Through this shaft, a hand crank turns a rotary table 4 degrees a turn. The table must not drive it back. Distances run along the shaft from the wheel's centre.

- Wheel: bronze, 90 throated teeth, module 1, 20 degrees, for a right-hand worm; axis 52 mm away. The worm gives half the 0.08 mm backlash.
- Sleeve: 17 mm bore, 30 to 121.5 mm, oiled at 61 mm. Its near end takes thrust one way.
- Needle thrust bearing for the other way: 17 mm bore, 122 to 127.75 mm; then two 8 mm M16 x 1 nuts.
- Handwheel: 12 mm bore, 145 to 165 mm, 4 x 4 x 14 mm key, M10 nut.

Everything slides on from the crank's end. The worm's pocket is 28 mm across, 2.5 mm off centre, and ends 17 mm beyond zero.

Cranking against tight clamps puts 65 Nm on the wheel. Yearly: 1,500.

With 45 mm of wheel radius, 52 mm between axes leaves a 14 mm pitch diameter. One start then gives a lead angle of atan(1/14) = 4.1 degrees, which holds while friction stays above 0.067.

The shaft is turned from tempered 42CrMo4 and the worm cut to size. Nitriding it 0.2 mm deep then distorts it little; the nut threads stay soft. The journals are ground to 16.97 mm.

The 11 mm neck is just under the 11.5 mm thread root, so the cutter runs out freely. The teeth push with 65 Nm / 45 mm = 1,440 N along the shaft and 524 N sideways. At the collar, 25 mm away, this bends the neck with (1,440 N x 7 mm + 524 N x 25 mm) / 131 mm³ = 177 MPa, easy for tempered steel.

A 21 mm collar takes thrust; beyond it the diameters step down from 17 to 10 mm, for assembly.

CAD program (CadQuery, mm):

```python
"""Worm shaft."""

from math import pi, radians, tan
import cadquery as cq

EDGE, LEAD_EDGE = 0.5, 0.3      # usual chamfer, and that beside a narrow shoulder
PLAY = 0.03                     # running fits, taken off the shaft
SLIP = 0.02                     # keyed seats, taken off the shaft
MODULE = 1
WORM_D = 14
PRESSURE = 20
BACKLASH = 0.08
LEAD = pi * MODULE
WORM_L = 28
WORM_TIP, WORM_ROOT = WORM_D / 2 + MODULE, WORM_D / 2 - 1.25 * MODULE
SLEEVE_X = 30
NECK_X = 109.5
NOSE_X = 121.5
BOSS_X = 101
FLANGE_T = 9
VERNIER_L = 15
VERNIER_X = BOSS_X + FLANGE_T
SCALE_X = VERNIER_X + VERNIER_L
HAND_X = 158
HAND_W = 17
DISH_DEPTH = 10
JOURNAL_D, JOURNAL_L, COLLAR_D, COLLAR_L, WORM_NECK, WORM_BEVEL = 17, 25, 21, 5, 11, 1.5
NUT_M = 16
NUT_RELIEF = 7.2
END_M = 10
END_RELIEF = 3.9
CENTRE_L = 2.6
NEEDLES_T = 3
WASHER_T = 2.75
THRUST_SINK = (31, 3)
THRUST_X = SCALE_X - THRUST_SINK[1]
NUT_X = THRUST_X + NEEDLES_T + WASHER_T
RELIEFS = (SLEEVE_X + JOURNAL_L, NECK_X - JOURNAL_L), (NECK_X, NOSE_X)  # turned 1 smaller: for oil, and where set screws press on the sleeve from outside
SHOULDER_X = 145
FLOOR_X, END_X = HAND_X + HAND_W - DISH_DEPTH, 182
SEAT_D = 12
KEY_X = 154
KEY_W = 4
KEY_L = 14
KEY_SINK = 2.5


def chamfered(points):
    """The corners of an outline; a third number chamfers that corner."""
    out = []
    for k, point in enumerate(points):
        here = cq.Vector(*point[:2])
        if len(point) == 2:
            out.append(point)
        else:
            for j in (k - 1, (k + 1) % len(points)):
                toward = (cq.Vector(*points[j][:2]) - here).normalized()
                out.append((here + toward * point[2]).toTuple()[:2])
    return out


def section(points, plane="XZ"):
    """A closed outline on a plane; on XZ it is the (radius, z) section of a turned piece."""
    return cq.Workplane(plane).polyline(chamfered(points)).close()


def make_worm_shaft():
    """Right-hand worm, thrust collar, two journals, bearing seat, M16 x 1 for the lock nuts, keyed seat and M10 end"""
    journal, seat, end, collar = (JOURNAL_D - PLAY) / 2, (SEAT_D - SLIP) / 2, WORM_L / 2, SLEEVE_X - PLAY
    half_gap = lambda r: (LEAD + BACKLASH) / 4 + (r - WORM_D / 2) * tan(radians(PRESSURE))

    centre = CENTRE_L * tan(radians(30))    # it is ground between centres
    worm = [(0, CENTRE_L - end), (centre, -end), (WORM_TIP, -end, WORM_BEVEL), (WORM_TIP, end - 2 * WORM_BEVEL), (WORM_TIP - WORM_BEVEL, end), (WORM_NECK / 2, end)]
    thrust = [(WORM_NECK / 2, collar - COLLAR_L), (COLLAR_D / 2, collar - COLLAR_L, EDGE), (COLLAR_D / 2, collar), (journal - 0.5, collar), (journal - 0.5, collar + 2)]
    journals = [(journal, collar + 2), *[point for a, b in RELIEFS for point in ((journal, a), (journal - 0.5, a + 2), (journal - 0.5, b - 2), (journal, b))]]
    nuts = [(journal, NUT_X - 0.5, LEAD_EDGE), (NUT_RELIEF, NUT_X - 0.5), (NUT_RELIEF, NUT_X + 1.5), (NUT_M / 2, NUT_X + 1.5), (NUT_M / 2, SHOULDER_X, EDGE),
            (seat, SHOULDER_X), (seat, FLOOR_X - 2)]
    tail = [(END_RELIEF, FLOOR_X - 2), (END_RELIEF, FLOOR_X + 1), (END_M / 2, FLOOR_X + 1), (END_M / 2, END_X, 1), (centre, END_X), (0, END_X - CENTRE_L)]
    shaft = section(worm + thrust + journals + nuts + tail).revolve(360, (0, 0, 0), (0, 1, 0))

    over = WORM_TIP + 0.3
    groove = section([(WORM_ROOT, -half_gap(WORM_ROOT)), (over, -half_gap(over)), (over, half_gap(over)), (WORM_ROOT, half_gap(WORM_ROOT))])
    turn = groove.sweep(cq.Workplane(obj=cq.Wire.makeHelix(LEAD, LEAD, WORM_D / 2)), isFrenet=True)
    for k in range(-5, 5):
        shaft = shaft.cut(turn.translate((0, 0, k * LEAD)))

    keyway = (
        cq.Workplane("XZ")
        .workplane(offset=KEY_SINK - SEAT_D / 2)
        .center(0, KEY_X)
        .slot2D(KEY_L, KEY_W, 90)
        .extrude(-KEY_W)
    )
    return shaft.cut(keyway)


result = make_worm_shaft()
```
